- Covers the gears of one drone rotor and holds the shaft's upper bearing. Four per aircraft, 400,000 a year.
- Datum: rotor axis, x pointing away from the fuselage, z from the ground.
- Sits on a 26 mm round deck at z 37, over a rim 23.4 mm across and 1 mm high. The deck runs on toward the fuselage as the arm's flat top, 14 mm wide. The rim has a 3.8 mm gap at each screw, and none of it stands inward of x -8.5.
- Bearing: 5 mm outside, 2 mm high, base at z 43.2. Rotor lift presses it upward with 0.7 N.
- Main gear: 19 mm across, z 37.8 to 39.8, floating ±0.15 mm.
- Pinion: 3.5 mm across at x -10.69; its shaft ends at z 41.0.
- Two 1.4 mm screws arrive from below at (0, ±11.2), tips at z 40.6.
- A rotating seat starts at z 46.8.
- Downwash must get through to the motor below; the deck's holes pass 41 mm².

Lift tries to push the bearing out of the top, so I load it from below against a shoulder at z 45.2. The seat is 4.95 mm for a light press, and its mouth flares to guide the bearing in. The boss round it is 7.8 mm across and stops 0.6 mm short of the rotating seat.

The cap is an ABS moulding with 1.1 mm walls. Its outline is a circle over the gear, blended into a 6.3 mm radius lobe over the pinion. It rises in two steps to z 42.4, which leaves 0.3 mm above the motor's shaft.

The screws stand close to the gear. Their bosses are therefore 2.9 mm deep toward it and clear the teeth by 0.2 mm. Each screw enters by 3.6 mm, point included, and the pilots stay blind, so no screw shows.

Eight 2.4 mm holes and two of 2.0 mm pass 42 mm² of air, matching the deck below.

The part in CadQuery (millimetres):

```python
"""Pod cap."""

import math
import cadquery as cq

COVER_WALL = 1.1
DRAFT = 1.0
RIB_DRAFT = 0.6
POD_SCREW_L = 13
PILOT = 1.1
BOSS = 3.2
ARM_L = 52.5
ARM_BOTTOM, ARM_TOP = 27.6, 37.0
POD_R = 13.0
POD_SCREW_R = 11.2
CAP_STEP, CAP_TOP, CAP_R, CAP_LOBE_R, CAP_BLEND = 40.4, 42.4, 12.3, 6.3, 2.5
CAP_BOSS_D, CAP_BOSS_TOP, CAP_HOLE_D, CAP_HOLE_R = 7.8, 46.2, 2.4, 8.3
MODULE = 0.3
PINION_TEETH = 9
GEAR_TEETH = 62
MESH_PLAY = 0.04
MOTOR_X = ARM_L - MODULE * (PINION_TEETH + GEAR_TEETH) / 2 - MESH_PLAY
BEARING_D = 5.0
BEARING_H = 2.0
UPPER_BEARING_Z = 43.2
BEARING_RELIEF = 3.9


def tan(degrees):
    return math.tan(math.radians(degrees))


def cap_outline(r, lobe_r, blend, z):
    """A circle about the rotor, blended into one about the motor."""
    reach, a, b = ARM_L - MOTOR_X, r + blend, lobe_r + blend
    x = -(a * a - b * b + reach * reach) / (2 * reach)
    rotor, motor, centre = cq.Vector(0, 0), cq.Vector(-reach, 0), cq.Vector(x, math.sqrt(a * a - x * x))
    start, end = centre + (rotor - centre) * (blend / a), centre + (motor - centre) * (blend / b)
    middle = centre + ((start + end) * 0.5 - centre).normalized() * blend
    return (
        cq.Workplane("XY", origin=(0, 0, z))
        .moveTo(start.x, start.y)
        .threePointArc((middle.x, middle.y), (end.x, end.y))
        .threePointArc((-reach - lobe_r, 0), (end.x, -end.y))
        .threePointArc((middle.x, -middle.y), (start.x, -start.y))
        .threePointArc((r, 0), (start.x, start.y))
        .close()
        .val()
    )


def cap_body(wall=0.0):
    """The pod's cap about the rotor's axis, in two tiers, with a lobe over the pinion."""
    tiers = []
    for back, top, edge in ((0, CAP_STEP, 0.5), (POD_R - 0.15 - CAP_R, CAP_TOP, 1.1)):
        insets = [(z, back + wall + (z - ARM_TOP) * tan(DRAFT)) for z in (ARM_TOP - bool(wall), top - wall)]
        wires = [cap_outline(POD_R - 0.15 - inset, CAP_LOBE_R - inset, CAP_BLEND + inset, z) for z, inset in insets]
        tier = cq.Workplane(obj=cq.Solid.makeLoft(wires, True))
        tiers.append(tier if wall else tier.faces(">Z").edges().fillet(edge - 0.05))
    return tiers[0].union(tiers[1])


def screw_boss(at):
    """A drafted boss about a screw, which widens toward the cap's top."""
    sections = []
    for z in (ARM_TOP - 2, CAP_TOP):
        grow = (z - ARM_TOP) * tan(RIB_DRAFT)
        section = cq.Sketch().rect(BOSS + 2 * grow, 2.9 + 2 * grow).vertices().fillet(0.8 + grow).reset()
        sections.append(section.moved(cq.Location(cq.Vector(*at, z))))
    return cq.Workplane("XY").placeSketch(*sections).loft(ruled=True)


seat_top, screws = UPPER_BEARING_Z + BEARING_H, [(0, POD_SCREW_R), (0, -POD_SCREW_R)]

cavity = cap_body(COVER_WALL)
for at in screws:
    cavity = cavity.cut(screw_boss(at))

r = CAP_BOSS_D / 2
boss = (
    cq.Workplane("XZ")
    .polyline([
        (0, CAP_TOP - 0.5), (r + 1.2, CAP_TOP - 0.5), (r + 1.2, CAP_TOP), (r, CAP_TOP + 1),
        (r - 0.05, CAP_BOSS_TOP - 0.3), (r - 0.35, CAP_BOSS_TOP), (0, CAP_BOSS_TOP),
    ])
    .close()
    .revolve(360, (0, 0), (0, 1))
)

# seat of the upper bearing, and the screws' pilots
seat_r, mouth_r = (BEARING_D - 0.05) / 2, (BEARING_D + 0.1) / 2
seat = (
    cq.Workplane("XZ")
    .polyline([
        (0, CAP_TOP - 2),
        (mouth_r + (UPPER_BEARING_Z - CAP_TOP + 2) * tan(15), CAP_TOP - 2),
        (mouth_r, UPPER_BEARING_Z),
        (seat_r, UPPER_BEARING_Z),
        (seat_r, seat_top),
        (BEARING_RELIEF / 2, seat_top),
        (BEARING_RELIEF / 2, CAP_BOSS_TOP),
        (0, CAP_BOSS_TOP),
    ])
    .close()
    .revolve(360, (0, 0), (0, 1))
)
tip = ARM_BOTTOM + POD_SCREW_L
pilots = cq.Workplane("XY", origin=(0, 0, ARM_TOP)).pushPoints(screws).circle(PILOT / 2).extrude(tip - ARM_TOP)
# room for the screw's point
points = cq.Workplane("XY", origin=(0, 0, tip)).pushPoints(screws).circle((PILOT - 0.3) / 2).extrude(0.5, taper=15)

cap = cap_body().cut(cavity).union(boss).cut(seat).cut(pilots).cut(points)

top = cq.Workplane("XY", origin=(0, 0, CAP_TOP))
cap = (
    cap.copyWorkplane(top)
    .polarArray(CAP_HOLE_R, -140, 280, 8)
    .hole(CAP_HOLE_D, COVER_WALL + 0.2)
    .copyWorkplane(top)
    .pushPoints([(MOTOR_X - ARM_L, 0), (-6.6, 0)])
    .hole(2.0, COVER_WALL + 0.2)
)

result = cap
```
